- End of a small robot's arm. There is no hand: it points, gestures and is the first thing to touch the floor in a fall.
- Datum: the flat end of the forearm, a blade of 40 x 16 mm.
- The forearm has a slot in that end, 34.3 wide, 5.3 thick and 28.5 deep, on its middle. Four M3 screws cross the slot at ±12.5 mm, 7 and 22.5 mm in from the end.
- The arm should reach 40 to 60 mm past the joint.
- Load: up to 180 N on the end, 11° off the blade's length.
- It scrapes over mats and people stand near it, so no sharp edges.
- Four a year, and spares; it fits either arm.

This piece is meant to wear out, so it should be cheap and change with four screws. Printed PA12 does that, and spares can fill a corner of any batch.

Outside, it carries on the forearm's 40 x 16 mm section and ends in a half circle of 20 mm radius, 49 mm past the joint. Its outer edges are rounded by 2.5 mm, so that it slides over a mat and does not dig in. The shape is the same on both faces, and one part serves both arms.

The tongue is 34 x 5 mm and 28 mm long, which leaves 0.3 mm of play in the slot. Its root is the weakest place. The sideways part of the load is 180 x sin 11° = 34 N, and at 49 mm it bends the tongue by 1.7 N m. Over 34 x 5² / 6 = 142 mm³ that makes 12 MPa. The four 3.4 mm holes lie behind the root, inside the slot, where the forearm's cheeks support the tongue.

The part in build123d (millimetres):

```python
"""Forearm tip. x points to its round end; the forearm's flat end lies at x = 44, and the tongue reaches back from there."""

from build123d import *

CLEAR = {2.5: 2.9, 3: 3.4, 4: 4.5}  # clearance holes
BLADE_W, BLADE_T, BLADE_JOINT, BLADE_LENGTH, BLADE_EDGE = 40, 16, 44, 93, 2.5
TONGUE = (28, 34, 5)
BLADE_SCREWS = [(x, y) for x in (21.5, 37) for y in (-12.5, 12.5)]
OUT, CUT = Mode.ADD, Mode.SUBTRACT
XY = Plane.XY
STANDING = (Align.CENTER, Align.CENTER, Align.MIN)


def outline(corners, radius=0.0):
    """A sketch through corners (x, y) or (x, y, radius)."""
    with BuildSketch() as sketch:
        points = [c[:2] for c in corners]
        area = sum(a[0] * b[1] - b[0] * a[1] for a, b in zip(points, points[1:] + points[:1]))
        Polygon(*(points if area > 0 else points[::-1]), align=None)
        for corner in corners:
            if r := (corner[2] if len(corner) > 2 else radius):
                fillet(sketch.vertices().sort_by_distance((*corner[:2], 0))[0], r)
    return sketch.sketch


def raised(plane, sketch, z0, z1, mode=OUT):
    extrude(plane.offset(min(z0, z1)) * sketch, abs(z1 - z0), dir=plane.z_dir, mode=mode)


def prism(plane, corners, z0, z1, radius=0.0, mode=OUT):
    raised(plane, outline(corners, radius), z0, z1, mode)


def block(plane, xs, ys, zs, radius=0.0, mode=OUT):
    prism(plane, [(xs[0], ys[0]), (xs[1], ys[0]), (xs[1], ys[1]), (xs[0], ys[1])], *zs, radius, mode)


def bosses(plane, spots, d, z0, z1, mode=OUT):
    with Locations(*(plane.location * Pos(x, y, min(z0, z1)) for x, y in spots)):
        Cylinder(d / 2, abs(z1 - z0), align=STANDING, mode=mode)


def holes(plane, spots, d, z0, z1):
    bosses(plane, spots, d, z0, z1, CUT)


along, across, deep = TONGUE
centre = BLADE_LENGTH - BLADE_W / 2
with BuildPart() as part:
    block(XY, (BLADE_JOINT, centre), (-BLADE_W / 2, BLADE_W / 2), (-BLADE_T / 2, BLADE_T / 2))
    bosses(XY, [(centre, 0)], BLADE_W, -BLADE_T / 2, BLADE_T / 2)
    fillet([e for e in part.edges() if abs(e.center().Z) > BLADE_T / 2 - 0.1 and e.center().X > BLADE_JOINT + 1], BLADE_EDGE)
    prism(XY, [(BLADE_JOINT, -across / 2), (BLADE_JOINT, across / 2), (BLADE_JOINT - along, across / 2, 2), (BLADE_JOINT - along, -across / 2, 2)], -deep / 2, deep / 2)
    holes(XY, BLADE_SCREWS, CLEAR[3], -deep, deep)

result = part.part
```
